- Clamps a resolver's stator in a motor housing, after the stator has been turned to its electrical angle.
- Stator: body Ø37 with a Ø40 rim. The rim's rear face stands 0.1 mm proud of the housing's bosses.
- Housing: three M3 threads in those bosses, on radius 23.5 mm at 60°, 180° and 300°.
- Socket: it sticks out of the stator's side at 0°, 9.45 mm wide and reaching 22.5 mm from the axis. Its near side is 2.1 mm behind the rim, so whatever clamps the rim has to pass over it from the rear, and then leave it free to turn.
- At the rim's height, wires lie round the place from radius 27.6 mm outward.
- Up to 107 °C, vibration of a robot arm. 12,000 pieces a year.

A flat ring under three screws presses the rim nearly all round and, while loose, lets the stator turn. It is stamped from C45, tumbled and zinc plated.

The 0.1 mm by which the rim stands proud does the clamping: the screws draw the ring down to the bosses and it stays bent as a spring. That needs a steel that remains elastic, which C45 does better than soft sheet.

The bore is 37.4 mm, so the ring clears the body and covers 1.3 mm of the rim. The outside, 55 mm, ends 0.1 mm inside the wires. The screw holes leave the ring 0.2 mm of play and the wires move in vibration, so they will touch its edge. Sharp from the stamp, that edge would cut into their insulation, so the ring is tumbled before plating until its edges are round to about 0.2 mm. At 1.5 mm thick, the ring ends 0.6 mm short of the socket, which can swing over it until it meets a screw's head (5.5 mm wide, 3 mm high), 41° to either side. The electrical angle of this 8-pole motor recurs every 90°, so these 82° don't reach every setting: the resolver's rotor must be pressed on the shaft to a mark, so that the setting falls within 40° of the middle. The model below has only the ring and still lacks this mark.

A notch 10.5 mm wide, cut from the bore to radius 23.2, passes the socket at assembly. It lies midway between two screw holes and leaves a 4.3 mm band outside, so the ring stays closed.

CAD program (CadQuery, mm):

```python
"""Clamp ring. Its notch passes over the resolver's socket."""

import cadquery as cq

M3_CLEAR = 3.4
CLAMP_SCREW_R = 23.5
CLAMP_ANGLE = 60
CLAMP_NOTCH_W = 10.5
CLAMP_NOTCH_R = 23.2
CLAMP_NOTCH_CORNER = 1
CLAMP_BORE = 37.4
CLAMP_D = 55  # wires touch this edge: tumbled round to about 0.2, which is not drawn
CLAMP_T = 1.5


notch = (
    cq.Workplane("XY")
    .box(CLAMP_NOTCH_R, CLAMP_NOTCH_W, CLAMP_T, centered=(False, True, False))
    .edges("|Z")
    .fillet(CLAMP_NOTCH_CORNER)
)

result = (
    cq.Workplane("XY")
    .circle(CLAMP_D / 2)
    .circle(CLAMP_BORE / 2)
    .extrude(CLAMP_T)
    .cut(notch)
    .faces(">Z")
    .workplane(origin=(0, 0, 0))
    .polarArray(CLAMP_SCREW_R, CLAMP_ANGLE, 360, 3)
    .hole(M3_CLEAR)
)
```
